A crawler's track units are hung on the side walls of its chassis. This piece fills the gap at the main joint and locates the unit.

Datum: the rear dowel, x forward, z up.
- Gap between the chassis wall (8 thick, steel) and the track frame: 15.
- Two 12 mm dowels, at (0, 0) and (86, 0), stick 10 out toward the track and are 24 long.
- An M16 bolt at (55, 50) comes in from the track's side and pulls the unit on.
- A 50 mm window in the wall at (136, -2) must stay open.
- The track pulls 2.6 kN at floor level, 130 below the dowels, and carries 1.1 kN of weight. That puts about 5.2 kN on the rear dowel.

Track units must be interchangeable between robots. 40 pieces a year, outdoors.

The dowels need depth that an 8 mm wall doesn't have. A 15 mm pad of S355, welded to the wall, fills the gap and gives each dowel 14 mm of seat: 5,200 / (12 × 14) = 31 MPa.

The outline is drawn tight round the three holes, with a radius of 17 at the dowels and 24 at the M16. That leaves 8 mm to the edge of the wall's window, room for the weld.

It is laser-cut, with the dowel holes at 10 and the M16's at 14; the program draws them finished, at 12 and 16. The dowel holes are drilled up and reamed only after the chassis is welded, on a jig, because welding would pull finished holes out of place and the units could no longer be swapped. The M16 thread is tapped then too. The bolt has 15 mm of thread in the pad alone, and can run on into the wall behind.

CAD program (CadQuery, mm):

```python
"""Chassis pad.

x runs forward and y up (the brief's z); the brief's datum, the rear dowel, lies at (350, 130). The plate is centred on z = 0.
"""

import math
import cadquery as cq


def sin(angle):
    return math.sin(math.radians(angle))


def cos(angle):
    return math.cos(math.radians(angle))


def go(point, angle, ahead, left=0):
    """The point that lies so far ahead of another at that angle, and so far to the left."""
    return (point[0] + ahead * cos(angle) - left * sin(angle), point[1] + ahead * sin(angle) + left * cos(angle))


def heading(a, b):
    return math.degrees(math.atan2(b[1] - a[1], b[0] - a[0]))


TIE_BOLT = (405, 180)
DRIFT_HOLES = [(350, 130), (436, 130)]  # for the two dowels that locate the track frame on the chassis
FRAME_DOWEL = (12, 24)
PAD_T = 15


def outline_round(circles):
    """The outline drawn tight round circles (x, y, radius), given anticlockwise."""
    ways = [heading(a, b) + math.degrees(math.asin((a[2] - b[2]) / math.dist(a[:2], b[:2]))) for a, b in zip(circles, circles[1:] + circles[:1])]
    outline = cq.Workplane("XY").moveTo(*go(circles[-1], ways[-1], 0, -circles[-1][2]))
    for circle, way_in, way_out in zip(circles, ways[-1:] + ways[:-1], ways):
        start, middle, end = (go(circle, way, 0, -circle[2]) for way in (way_in, way_in + (way_out - way_in) % 360 / 2, way_out))
        outline = outline.lineTo(*start).threePointArc(middle, end)
    return outline.close()


result = (
    outline_round([*((*p, 17) for p in DRIFT_HOLES), (*TIE_BOLT, 24)])
    .pushPoints(DRIFT_HOLES)
    .circle(FRAME_DOWEL[0] / 2)
    .pushPoints([TIE_BOLT])
    .circle(16 / 2)
    .extrude(PAD_T / 2, both=True)
)
```
